A chiller measures its bath with two sensors, one for control and one for a safety thermostat. Both must stay dry and be replaceable without draining, so each needs a pocket in the bath's floor.
- Each sensor is 4 mm across and is pushed in from below with heat-conducting silicone. The thermostat's sensing length is 40 mm.
- The stainless floor is 1 mm thick, with an 8.1 mm hole for each pocket. The joint must be leak-tight for good.
- Stay within 50 mm above the inside floor; a flask hangs over the pockets.
- Insulation fills the space below, down to 40 mm under the inside floor; the sensors pass through it in 4 mm holes.
- Coolant is water with glycol or ethanol, −20 to 30 °C, up to 160 mm deep.
- The control must hold ±2 K; temperatures change over minutes.
- The bath is wiped with 70% ethanol.
- Two per chiller, 3,000 a year.

Turned in one piece from 8 mm stainless 304 bar, the well has a closed tip without a weld. The only joint is the one to the floor, and steel of the same grade welds there.

The bore is 4.2 mm, so a film of silicone 0.1 mm thick lies round the sensor. It is 40 mm deep and takes in the thermostat's whole sensing length. That is 9.5 diameters, deep enough for a drill to wander, and the 1.9 mm wall gives it room. Such a wall slows the reading a little, which matters little when the bath changes over minutes.

Of the 45 mm length, 4 mm stand below the inside floor and 41 mm in the liquid, under the flask. The tip has a 1 mm chamfer, so no sharp edge meets the cloth.

The part in build123d (millimetres):

```python
"""Probe well, tip up; z = 0 is its open end, 4 mm below the bath's inside floor."""

from build123d import *

WELL_D = 8
WELL_LENGTH = 45
WELL_BORE = 4.2
WELL_DEPTH = 40


def turned(*points):
    """A body of revolution from (radius, z) corners."""
    with BuildPart() as part:
        with BuildSketch(Plane.XZ):
            Polygon(*points, align=None)
        revolve(axis=Axis.Z)
    return part.part


r, bore = WELL_D / 2, WELL_BORE / 2

result = turned((bore, 0), (r, 0), (r, WELL_LENGTH - 1), (r - 1, WELL_LENGTH), (0, WELL_LENGTH), (0, WELL_DEPTH + 1.25), (bore, WELL_DEPTH))
```
